A servo motor drives a robot's forearm through this pinion, at up to 2,120 rpm in oil, with 18 N m lasting and about 40 N m in short peaks. Distances count from the motor's flange: the motor shaft is 24 mm across and 30 long, with a key 8 x 7 x 18 that starts at 8; round it the motor's pilot stands out to 5; the mating wheel has 115 teeth of module 1.5, 20°, with a profile shift of -0.4, lies between 127 and 145, and turns on an axis 95.25 mm away; a ball bearing 15 x 42 x 13 waits at 148 to 161 in a cover that is fitted separately. The pinion goes in on its motor, through a 56 mm hole; the motor stays outside. Yearly need: 1,500.

The teeth sit about 136 mm from the motor, too far to overhang, so the pinion is a long shaft that ends in the cover's bearing. It is turned from 16MnCr5, hobbed, case-hardened and ground.

Twelve teeth give 9.6:1 in one stage. Without profile shift they would be undercut; they need at least (17 - 12)/17 = 0.29 and get 0.4. The face runs from 125 to 147 mm, 2 mm past the wheel at each side.

A 40 mm hub is shrunk on the motor shaft with 0.03 mm of interference over the key, until the bore's floor meets the shaft's end. That fixes the length. A cross hole takes the keyway's chips and lets air out.

A 26 mm shank carries on to a 15 mm neck, just under the 15.45 mm root so that the hob can leave the teeth. At 40 N m the neck sees 60 MPa in torsion. The teeth's 4.7 kN also bends it, between the end bearing and the motor's front bearing 9 mm behind the flange, with up to 216 MPa. Together that makes 240 MPa, and the steel's core yields at about 600. The bending reverses with every turn, of which the core bears about 400 MPa, and sharp corners at the shank and at the tooth ends could triple the 190 and 216 MPa there, to 570 and 650. So the neck has a radius of 2 mm at both ends, which raises them 1.6 times only, to about 305 and 345 MPa. The hob runs out through the radius at the teeth. The end journal is 14.99 mm, so it slides into the cover's bearing when the motor is put in.

The model, in build123d:

```python
"""Forearm pinion."""

import math
from collections import namedtuple
from build123d import *

LEAD = 0.8
PITCH = {3: 0.5, 4: 0.7, 5: 0.8, 6: 1, 8: 1.25, 10: 1.5, 12: 1.75, 16: 2, 20: 2.5}
CLEAR = {3: 3.4, 4: 4.5, 5: 5.5, 6: 6.6, 8: 9, 10: 11, 12: 13.5, 16: 17.5, 20: 22}
HEAD = {3: (5.5, 2.5), 4: (7, 3), 5: (8.5, 4), 6: (10, 5), 8: (13, 6), 10: (16, 8), 12: (18, 10), 16: (24, 14)}  # ISO 4762: across, key
PRESS = 0.03
DOWEL_PLAY = 0.04
Motor = namedtuple("Motor", "square length flange pilot holes screw shaft reach hub key stator kw rpm torque amps kg")
LARGE = Motor(174, 225, 16, 114, 142, 10, 32, 40, 48, (10, 8, 25, 5), (156, 108), 5.0, 3000, 27, 17, 22)
MEDIUM = Motor(142, 225, 12, 110, 102, 8, 24, 30, 40, (8, 7, 18, 4), (112, 80), 3.6, 2200, 18, 6.7, 14.5)
HUB_START = 6
KEY_START = 8
KEY_PLAY = 0.3
Gear = namedtuple("Gear", "module teeth shift backlash")
RUNNING, SET = 0.05, 0.01


def stage(module, pinion_teeth, wheel_teeth, shift, backlash):
    return Gear(module, pinion_teeth, shift, backlash), Gear(module, wheel_teeth, -shift, backlash)


STAGES = {"2": stage(2, 16, 42, 0.2, RUNNING), "4a": stage(1.5, 12, 115, 0.4, RUNNING), "4b": stage(2.5, 13, 91, 0.3, SET),
          "5a": stage(1.5, 14, 95, 0.3, RUNNING), "5b": stage(2, 19, 87, 0, SET), "5c": stage(3, 19, 57, 0.2, SET)}


class Bearing(namedtuple("Bearing", "name bore d width tight_out tight_in", defaults=(0.04, PRESS))):
    @property
    def seat(self):
        return self.d - self.tight_out

    @property
    def journal(self):
        return self.bore + self.tight_in


TILT_BEARING = Bearing("taper roller bearing 32918", 90, 125, 23)
LAY_BEARING = Bearing("taper roller bearing 32004 X", 20, 42, 15)
PINION_BEARING = Bearing("ball bearing 6302", 15, 42, 13, 0.01, -0.01)  # at the far ends of the forearm pinion and the wrist pinion
SPIGOT = 5
GEAR_WALL = 134
TILT_HALF = 94
TILT_SCREWS = (66, 8, 22.5)
TILT_DOWELS = (30, 3)


def polar(r, angle, at=(0, 0)):
    return (at[0] + r * math.cos(math.radians(angle)), at[1] + r * math.sin(math.radians(angle)))


def ring(d, count, start=0, at=(0, 0)):
    """Evenly spaced places on a pitch circle."""
    return [polar(d / 2, start + 360 * k / count, at) for k in range(count)]


def grid(across, high, at=(0, 0)):
    """The corners of a rectangle, anticlockwise."""
    return [(at[0] + i * across / 2, at[1] + j * high / 2) for i, j in ((-1, -1), (1, -1), (1, 1), (-1, 1))]


def top(z, x=0, y=0):
    """A sketch plane that looks up; its axes are x and y."""
    return Plane((x, y, z), (1, 0, 0), (0, 0, 1))


def front(x, y=0, z=0):
    """A sketch plane that looks toward +x; its axes are y and z."""
    return Plane((x, y, z), (0, 1, 0), (1, 0, 0))


def belt(wheels, grow=0):
    """The outline that a belt takes anticlockwise round circles (x, y, r); a negative r makes a hollow."""
    wheels = [(x, y, r + grow) for x, y, r in wheels]
    normals = [math.degrees(math.atan2(b[1] - a[1], b[0] - a[0]) - math.acos((a[2] - b[2]) / math.dist(a[:2], b[:2])))
               for a, b in zip(wheels, wheels[1:] + wheels[:1])]
    edges = []
    for k, (a, b) in enumerate(zip(wheels, wheels[1:] + wheels[:1])):
        wrap = (normals[k] - normals[k - 1]) % 360 - 360 * (a[2] < 0)
        edges.append(Edge.make_three_point_arc(*(polar(a[2], normals[k - 1] + wrap * t, a) for t in (0, 0.5, 1))))
        edges.append(Edge.make_line(polar(a[2], normals[k], a), polar(b[2], normals[k], b)))
    return Wire(edges)


def outline(wheels, grow=0):
    """A belt, or a circle if there is one wheel only."""
    if len(wheels) > 1:
        return belt(wheels, grow)
    x, y, r = wheels[0]
    return Wire.make_circle(r + grow, top(0, x, y))


def oblong(x0, x1, y0, y1, r):
    """The wheels of a rectangle with round corners."""
    return [(x0 + r, y0 + r, r), (x1 - r, y0 + r, r), (x1 - r, y1 - r, r), (x0 + r, y1 - r, r)]


def slab(plane, wheels, low, high, grow=0):
    """An outline extruded from low to high over its plane."""
    return Solid.extrude(plane.offset(low) * Face(outline(wheels, grow)), plane.z_dir * (high - low))


def polygon(points):
    """A closed outline through (x, y), or (x, y, r) where the corner is rounded."""
    corners = []
    for before, p, after in zip(points[-1:] + points[:-1], points, points[1:] + points[:1]):
        here = Vector(*p[:2])
        if len(p) == 2:
            corners.append([here])
            continue
        u, v = (Vector(*before[:2]) - here).normalized(), (Vector(*after[:2]) - here).normalized()
        half = math.acos(u.dot(v)) / 2
        corners.append([here + u * (p[2] / math.tan(half)), here + (u + v).normalized() * (p[2] / math.sin(half) - p[2]), here + v * (p[2] / math.tan(half))])
    edges = []
    for a, b in zip(corners, corners[1:] + corners[:1]):
        edges += [Edge.make_three_point_arc(*a)] if len(a) == 3 else []
        edges.append(Edge.make_line(a[-1], b[0]))
    return Face(Wire(edges))


def prism(plane, points, low, high):
    return Solid.extrude(plane.offset(low) * polygon(points), plane.z_dir * (high - low))


def turned(profile, plane=Plane.XY):
    """A body of revolution about the plane's normal, from (diameter, height) or (diameter, height, corner radius)."""
    section = Plane(plane.origin, plane.x_dir, -plane.y_dir) * polygon([(p[0] / 2, *p[1:]) for p in profile])
    return Solid.revolve(section, 360, Axis(plane.origin, plane.z_dir))


Cut = namedtuple("Cut", "kind name plane way places d depth over more")
CUTS = []


def cutter(cut):
    """The solids that a machined feature takes away."""
    d, z, more = cut.d, -cut.depth, cut.more
    if cut.kind == "face":
        return [slab(cut.plane, more["wheels"], *sorted((cut.way * z, cut.way * cut.over)))]
    if cut.kind == "tap":
        core, end = d - more["pitch"], z - 3 * more["pitch"]
        wall = [(d, cut.over), (d, z), (0, z)] if more["through"] else [(d, cut.over), (d, z), (core, z), (core, end), (0, end)]
    elif more.get("pointed"):
        wall = [(d, cut.over), (d, z), (0, z - 0.3 * d)]
    elif more.get("lead"):
        mouth = d + 2 * more["lead"]
        wall = [(mouth, 0), (d, -more["lead"]), (d, z), (0, z)]
    else:
        wall = [(d, cut.over), (d, z), (more.get("inner", 0), z)]
    tool = turned([(a, cut.way * b) for a, b in [(wall[-1][0], wall[0][1]), *wall]], cut.plane)
    return [tool.moved(Location(cut.plane.x_dir * u + cut.plane.y_dir * v)) for u, v in cut.places]


def machine(kind, name, plane, way, places, d, depth, over, **more):
    CUTS.append(Cut(kind, name, plane, way, list(places), d, depth, over, more))
    add(cutter(CUTS[-1]), mode=Mode.SUBTRACT, clean=False)


def face_off(name, plane, wheels, way=1, over=8, depth=0):
    """A flat face or a pocket within an outline."""
    machine("face", name, plane, way, [(0, 0)], 0, depth, over, wheels=wheels)


def spot_face(name, plane, d, way=1, places=((0, 0),), over=8, inner=0):
    """A round face; inner leaves a spigot standing."""
    machine("round", name, plane, way, places, d, 0, over, inner=inner)


def drill(name, plane, places, d, depth, way=1, over=0, reamed=False, pointed=False):
    machine("drill", name, plane, way, places, d, depth, over, reamed=reamed, pointed=pointed)


def tap(name, plane, places, d, depth, way=1, over=0, through=False, pitch=None):
    machine("tap", name, plane, way, places, d, depth, over, through=through, pitch=pitch or PITCH[d])


def screw_holes(name, plane, places, size, depth, way=1, over=8, room=2):
    """Clearance holes, each with a seat in the plane that is larger than the head by room."""
    drill(name, plane, places, CLEAR[size], depth, way, over)
    spot_face(name + " seats", plane, math.ceil(HEAD[size][0]) + room, way, places, over)


def slot(x, y, angle, length, width):
    return [(*p, width / 2) for p in ring(length - width, 2, angle, (x, y))]


TUBE_KEY = (-177, 34, 28, 3.3)  # middle, length, width, corners; the low form of DIN 6885, for hollow shafts


def bush(outside, bore_d, edge=LEAD):
    """The section of a piece with a plain bore, from its outside's (diameter, from, to) steps."""
    points = []
    for k, (d, a, b) in enumerate(outside):
        rises, falls = k == 0 or outside[k - 1][0] < d - 2 * edge, k == len(outside) - 1 or outside[k + 1][0] < d - 2 * edge
        points += [(d - 2 * edge, a), (d, a + edge)] if rises else [(d, a)]
        points += [(d, b - edge), (d - 2 * edge, b)] if falls else [(d, b)]
    a, b = outside[0][1], outside[-1][2]
    return points + ([(bore_d + 2 * edge, b), (bore_d, b - edge), (bore_d, a + edge), (bore_d + 2 * edge, a)] if bore_d else [(0, b), (0, a)])


def tip(gear):
    return gear.module * (gear.teeth + 2 + 2 * gear.shift)


def cut_teeth(gear, low, high):
    """Involute teeth of 20 degrees in a turned blank; one tooth points along x."""
    m, count, shift, backlash = gear
    pressure, involute = math.radians(20), lambda a: math.tan(a) - a
    base, root, past = m * count / 2 * math.cos(pressure), m * (count / 2 - 1.25 + shift), tip(gear) / 2 + 0.1
    half = lambda r: math.degrees((m * (math.pi / 2 + 2 * shift * math.tan(pressure)) - backlash) / (m * count) + involute(pressure) - involute(math.acos(min(base / r, 1))))
    foot = max(base, root)
    radii = [foot + (past - foot) * t for t in ((0, 0.45, 1) if count > 30 else (0, 0.1, 0.3, 0.62, 1))]
    edges = []
    for k in range(count):
        at = lambda r, way, k=k: polar(r, 360 * k / count + way * half(r))
        for way in (-1, 1):
            edges += [Edge.make_three_point_arc(*(at(r, way) for r in radii[i:i + 3])) for i in range(0, len(radii) - 1, 2)]
            edges += [Edge.make_line(at(root, way), at(foot, way))] if foot > root else []
        edges += [Edge.make_line(at(past, -1), at(past, 1)), Edge.make_line(at(root, 1), at(root, -1, k + 1))]
    extrude(top(low) * Face(Wire.make_circle(past + 2), [Wire(edges)]), high - low, dir=(0, 0, 1), mode=Mode.SUBTRACT, clean=False)


Toothed = namedtuple("Toothed", "gear faces steps bore key")
LAY_SEAT, LAY_JOURNAL, SECOND_SEAT, SHRUNK = 27, LAY_BEARING.journal, 45, 0.08
LAY_PUSHED, HUB_FLOOR = LAY_BEARING.bore - 0.005, 6  # the cone behind the forearm wheel is a push fit, so that its layshaft draws out past the wheel


def toothed(gear, faces, before=(), after=(), bore=0, key=None):
    return Toothed(gear, faces, [*before, (tip(gear), *faces), *after], bore, key)


def pinion(stage, motor, faces, neck, shank=(), journal=()):
    hub_end = motor.reach + HUB_FLOOR
    return toothed(STAGES[stage][0], faces, [(motor.hub, HUB_START, hub_end), *shank, (neck, shank[0][2] if shank else hub_end, faces[0])], journal)


GEARS = {
    "Shoulder pinion": pinion("2", LARGE, (63, 82), 27),
    "Shoulder input wheel": toothed(STAGES["2"][1], (63, 81), bore=25, key=(8, 3.3, 71.5, 18)),
    "Forearm pinion": pinion("4a", MEDIUM, (125, 147), 15, [(26, MEDIUM.reach + HUB_FLOOR, 110)], [(PINION_BEARING.journal, 147, 161)]),
    "Forearm layshaft": toothed(STAGES["4b"][0], (159, 204), [(LAY_PUSHED, 140, 155), (LAY_SEAT, 155, 159)], [(LAY_SEAT + PRESS, 204, 243), (LAY_JOURNAL, 243, 258)], key=(8, 4, 223, 28)),
    "Forearm lay wheel": toothed(STAGES["4a"][1], (222, 240), [(46, 204, 222)], bore=LAY_SEAT, key=(8, 3.3)),
    "Forearm wheel": toothed(STAGES["4b"][1], (163, 200), [(124, 160, 163)], bore=99.9, key=(TUBE_KEY[2], 4.3)),  # pressed on cold
    "Wrist pinion": pinion("5a", MEDIUM, (51, 68), 17.5, journal=[(17.5, 68, 87), (PINION_BEARING.journal, 87, 101)]),
    "Wrist first layshaft": toothed(STAGES["5b"][0], (167, 186), [(LAY_JOURNAL, 119, 134), (LAY_SEAT + PRESS, 134, 167)], [(LAY_SEAT, 186, 188), (LAY_JOURNAL, 188, 203)], key=(8, 4, 155, 20)),
    "Wrist first wheel": toothed(STAGES["5a"][1], (151, 167), [(46, 143, 151)], bore=LAY_SEAT, key=(8, 3.3)),
    "Wrist second layshaft": toothed(STAGES["5c"][0], (135.5, 169), [(LAY_JOURNAL, 119, 134), (LAY_SEAT, 134, 135.5)],
                                     [(SECOND_SEAT + SHRUNK, 169, 186.5), (LAY_SEAT, 186.5, 188), (LAY_JOURNAL, 188, 203)], key=(14, 5.5, 179.5, 14)),
    "Wrist second wheel": toothed(STAGES["5b"][1], (169, 186), bore=SECOND_SEAT, key=(14, 3.8)),  # shrunk on, which alone holds 1100 N m
    "Tilt wheel": toothed(STAGES["5c"][1], (136, 168), [(TILT_BEARING.journal, TILT_HALF - SPIGOT, GEAR_WALL), (102, GEAR_WALL, 136)]),
}
PINION_MOTORS = {"Shoulder pinion": LARGE, "Forearm pinion": MEDIUM, "Wrist pinion": MEDIUM}
TILT_WHEEL_SEAT = 143
PULLER_THREADS = {"Forearm wheel": ring(160, 3, 60)}


def motor_key(motor):
    """The radius of its keyway's floor in the shaft, and the height of its middle."""
    _, _, length, sunk = motor.key
    return motor.shaft / 2 - sunk, KEY_START + length / 2


def hub_keyway(motor):
    """Its width, the radius of its roof, and the height of the cross hole into which it runs out."""
    width, high, *_ = motor.key
    return width, motor_key(motor)[0] + high + KEY_PLAY, motor.reach - width / 2 - 2


def hub_slot(motor):
    width, roof, end = hub_keyway(motor)
    return prism(top(0), grid(roof, width, (roof / 2, 0)), HUB_START, end)


def motor_hub(motor):
    """A blind, keyed bore, shrunk onto a motor's shaft until its floor meets the shaft's end. The cross hole takes the keyway's chips and lets the air out."""
    width, _, end = hub_keyway(motor)
    drill("shaft bore", top(HUB_START), [(0, 0)], motor.shaft - PRESS, motor.reach - HUB_START, -1, reamed=True)
    drill("run-out hole", front(motor.hub / 2), [(0, end)], width + 2, (motor.hub - motor.shaft) / 2 + 2)
    add(hub_slot(motor), mode=Mode.SUBTRACT)


def wheel_seat(g):
    """The diameter of a layshaft under its wheel."""
    return next(d for d, low, high in g.steps if low < g.key[2] < high)


def keyway(g):
    """Closed for a round-ended key; for a square one it runs out at the seat's end."""
    width, _, middle, length = g.key
    return slot(0, middle, 90, length, width) if length > width else oblong(-width / 2, width / 2, middle - length / 2 - 3.3, middle + length, 3.3)


name = "Forearm pinion"

NECK_RADIUS = 2  # at both ends of the neck, where the bending reverses with every turn

g = GEARS[name]
neck = g.steps[2][0]
with BuildPart() as gear:
    add(turned([(*p, NECK_RADIUS) if p[0] == neck else p for p in bush(g.steps, g.bore, 0.5)]))
    if name in PINION_MOTORS:
        motor_hub(PINION_MOTORS[name])
    elif g.bore:
        with BuildSketch(top(g.steps[0][1])):
            Rectangle(g.bore / 2 + g.key[1], g.key[0], align=(Align.MIN, Align.CENTER))
        extrude(amount=g.steps[-1][2] - g.steps[0][1], mode=Mode.SUBTRACT)
        if name in PULLER_THREADS:
            tap("puller threads", top(g.faces[1]), PULLER_THREADS[name], 10, 18)
    elif g.key:
        face_off("keyway", front(wheel_seat(g) / 2 - g.key[1]), keyway(g), over=g.key[1] + 1)
    else:
        screw_holes("hub screws", top(TILT_WHEEL_SEAT), ring(*TILT_SCREWS), 10, TILT_WHEEL_SEAT - g.steps[0][1], over=g.faces[1] - TILT_WHEEL_SEAT)
        drill("dowels", top(g.steps[0][1]), ring(*TILT_DOWELS), 12 + 2 * DOWEL_PLAY, g.faces[1] - g.steps[0][1], -1, reamed=True)
    cut_teeth(g.gear, g.faces[0] - NECK_RADIUS, g.faces[1])  # the hob runs out through the neck's radius

result = gear.part
```
